In a small magnetron sputter gun, this consumable disc supplies ruthenium atoms to a wafer and passes 300 W into a foil-covered cooled plate, which needs contact flat within 0.05 mm; 200 are needed a year. With heights taken from that contact face, the disc enters a 51.0 to 51.8 mm seat made for 50.8 mm targets, under a ring whose 35° coned underside falls outwards from a 48.8 mm bore edge at 1.5 mm and presses with 2,000 N, while an earthed shield at 10.2 mm needs a gap of 1.5 to 3 mm above the disc. The magnets work through at most 6.35 mm of metal and erode a ring reaching 36 mm diameter, which must start flat, in vacuum and argon plasma at up to 200 °C.

The shield wants the top at 7.2 to 8.7 mm, but the magnets allow only 6.35 mm of metal. A rim at 8.2 mm around a floor at 6.35 mm satisfies both. The floor is 40.8 mm across, about 40.4 mm of it flat inside a 0.5 mm blend.

The lip copies the ring's 35° cone. From 1.5 mm at the bore edge it falls to 0.8 mm at the straight outer edge, 50.8 mm in diameter. The load is 2,000 N / 156 mm² = 13 MPa, mostly straight down into the plate. The 48.2 mm side wall leaves room for a 0.5 mm root radius inside the bore.

Ruthenium powder is hot-pressed close to shape, since the open recess and the lip release without undercuts. Spark erosion, diamond grinding, polishing and lapping finish it. Tungsten carbide is named only as the nearest shop grade; the disc itself is ruthenium. Rim edges are rounded to 0.3 mm against arcs, and a 0.3 mm chamfer protects the lapped back edge.

The model, in CadQuery:

```python
"""Target."""

import math
import cadquery as cq

SEAT_D = 50.8  # diameter of the standard target 50.8: lies in a gun seat of 51.0 to 51.8
THICKNESS = 6.35  # metal to sputter, solid from the floor to a flat back
HEIGHT = 8.2  # back to rim
WALL_D = 48.2  # passes through the clamp ring
MOUTH_D = 44.8  # recess, at the rim
FLOOR_D = 40.8  # recess, at the floor
LIP_ANGLE = 35  # cone under the clamp ring, to the back
LIP_LAND = 0.8  # straight edge of the lip, which locates in the gun seat
RIM_R = 0.3  # both rim edges, rounded against arcing
FLOOR_R = 0.5  # blend of floor and recess wall
ROOT_R = 0.5  # blend of side wall and lip
BACK_CHAMFER = 0.3  # keeps the lapped edge from chipping
LIP_SLOPE = math.tan(math.radians(LIP_ANGLE))
ROOT_Z = LIP_LAND + (SEAT_D - WALL_D) / 2 * LIP_SLOPE


def circles_at(z):
    return lambda e: e.geomType() == "CIRCLE" and abs(e.Center().z - z) < 0.01


# Body and clamping lip
target = (
    cq.Workplane("XZ")
    .polyline([(0, 0), (SEAT_D / 2, 0), (SEAT_D / 2, LIP_LAND), (WALL_D / 2, ROOT_Z),
               (WALL_D / 2, HEIGHT),
               # Recess: its floor is the sputtering face
               (MOUTH_D / 2, HEIGHT), (FLOOR_D / 2, THICKNESS), (0, THICKNESS)])
    .close()
    .revolve(360, (0, 0, 0), (0, 1, 0))
)
target = target.edges().filter(circles_at(HEIGHT)).fillet(RIM_R)
target = target.edges().filter(circles_at(THICKNESS)).fillet(FLOOR_R)
target = target.edges().filter(circles_at(ROOT_Z)).fillet(ROOT_R)
target = target.edges().filter(circles_at(0)).chamfer(BACK_CHAMFER)

result = target
```
